Design the right-hand frame of a small tracked robot, which joins the deck to the wheels and the track motor; 500 a year. Measure x forward from the deck's middle and height from the floor, on the frame's outer face. The deck's underside is at 110, with M3 holes at x ±33 and ±63, 8 mm inboard of that face. Stub axles with M4 screws stand at (-109.5, 29), (-47, 29), (15.5, 29), (78, 29) and (114, 64), and a wheel can load its axle with 55 N, 30.5 mm outboard, if its track jams. The rearmost axle must shift to tension a track that can only be shortened by whole 8.15 mm links. The gearmotor sits inboard with its shaft at (29.5, 79), a 12 mm boss round it, and six M3 threads evenly spaced on a 31 mm circle centred 7 mm below the shaft, one of them at the circle's lowest point.

One folded sheet can hold axles, motor and deck in a single piece, with every hole that sets the running gear cut in one laser pass. It is 2 mm 5052-H32, anodised.

The outline wraps the axle points with a 10 mm radius, which leaves 7.8 mm of metal round each 4.3 mm hole. The top folds inward into a flange 13 mm wide and 146 mm long for the four deck screws.

The rear axle gets a slot with 2.4 mm of travel either way. Moving a wheel 4.8 mm changes both runs of track that leave it, about 9 mm in all, so the slot covers more than one link.

The motor's boss enters a 12.3 mm hole, and three M3 screws hold its face. Vent slots, a small grid of spare M3 holes and a window in the bend complete the blank.

The model, in CadQuery:

```python
"""Side plate right. x forward, y up from the floor, outer face at z = 0."""

from math import cos, radians, sin
import cadquery as cq

T = 2                       # sheet; each bend has an inside radius of one thickness
BEND = 2 * T                # outside radius of a bend
M3_HOLE, M4_HOLE = 3.2, 4.3
DECK_Z = 112
FLANGE_XS, FLANGE_Y = (-63, -33, 33, 63), 73
SIDE_Y, SIDE_X, FLANGE_W = 81, 73, 13
LOBE_R = 10
KNEE_Z, NOSE_Z = 66, 85     # where the upright edges run out, rear and front
AXLE_Z = 29
REAR_X, IDLER = -109.5, (114, 64)
WHEEL_PITCH = 62.5          # the four lower axles are evenly spaced
WHEELS = [(REAR_X + k * WHEEL_PITCH, AXLE_Z) for k in range(4)] + [IDLER]
TAKE_UP = 2.4               # the rear axle slides this far either way: 9 mm of track, over one link
SPROCKET = (29.5, 79)
GRID_X, GRID_Z, GRID = -39.5, 89.5, 8
VENT_XS, VENT_Z, VENT_L, VENT_W, VENT_ANGLE = (-37.5, -29.5, -21.5, 67, 76, 85), 50, 15, 2.6, 78
SHAFT_OFF = 7
BOSS_D = 12
MOTOR_CIRCLE = 31
MOTOR_HOLES = [(MOTOR_CIRCLE / 2 * cos(radians(a)), MOTOR_CIRCLE / 2 * sin(radians(a)) - SHAFT_OFF) for a in (30, 150, 270)]


def angle_section(plane, a, b, t=T):
    """A right-angled bend with its outer corner at the origin and legs a along x, b along y."""
    return (
        cq.Workplane(plane)
        .moveTo(2 * t, 0)
        .lineTo(a, 0)
        .lineTo(a, t)
        .lineTo(2 * t, t)
        .tangentArcPoint((t, 2 * t), relative=False)
        .lineTo(t, b)
        .lineTo(0, b)
        .lineTo(0, 2 * t)
        .tangentArcPoint((2 * t, 0), relative=False)
        .close()
    )


top = DECK_Z - T
rear, knee, idler = WHEELS[0], WHEELS[3], WHEELS[4]

upright = (
    cq.Workplane("XY")
    .center(0, (top - BEND + AXLE_Z + LOBE_R) / 2)
    .rect(2 * SIDE_X, top - BEND - AXLE_Z - LOBE_R)
    .extrude(-T)
)
web = (
    cq.Workplane("XY")
    .polyline([rear, knee, idler, (SIDE_X - 3, NOSE_Z - LOBE_R), (LOBE_R - SIDE_X, KNEE_Z - 6)])
    .close()
    .offset2D(LOBE_R)
    .extrude(-T)
    .union(upright)
    .edges("|Z")
    .edges(
        cq.selectors.NearestToPointSelector((SIDE_X, NOSE_Z, -T / 2))
        + cq.selectors.NearestToPointSelector((-SIDE_X, KNEE_Z, -T / 2))
    )
    .fillet(8)
)

m3_points = [(SPROCKET[0] + x, SPROCKET[1] + y) for x, y in MOTOR_HOLES]
m3_points += [(GRID_X + i * GRID, GRID_Z - j * GRID) for i in range(4) for j in range(2)]
m3_points += [(36, VENT_Z)]
web = (
    web
    .pushPoints(WHEELS[1:]).circle(M4_HOLE / 2).cutBlind(-T)
    .pushPoints([rear]).slot2D(2 * TAKE_UP + M4_HOLE, M4_HOLE).cutBlind(-T)     # the slot that sets the track's tension
    .pushPoints([SPROCKET]).circle(BOSS_D / 2 + 0.15).cutBlind(-T)
    .pushPoints(m3_points).circle(M3_HOLE / 2).cutBlind(-T)
    .pushPoints([(x, VENT_Z) for x in VENT_XS]).slot2D(VENT_L, VENT_W, VENT_ANGLE).cutBlind(-T)
)

flange_plane = cq.Plane(origin=(0, top, 0), xDir=(0, -1, 0), normal=(1, 0, 0))
flange = angle_section(flange_plane, BEND + 1, FLANGE_W).extrude(SIDE_X, both=True)
window = cq.Workplane("XY", origin=(0, top, 0)).box(48, 2 * BEND + 2, 2 * BEND + 6)    # window in the bend
flange_holes = (
    cq.Workplane("XZ", origin=(0, top, 0))
    .pushPoints([(x, FLANGE_Y - SIDE_Y) for x in FLANGE_XS])
    .circle(M3_HOLE / 2)
    .extrude(T)
)

result = web.union(flange).cut(window).cut(flange_holes)
```
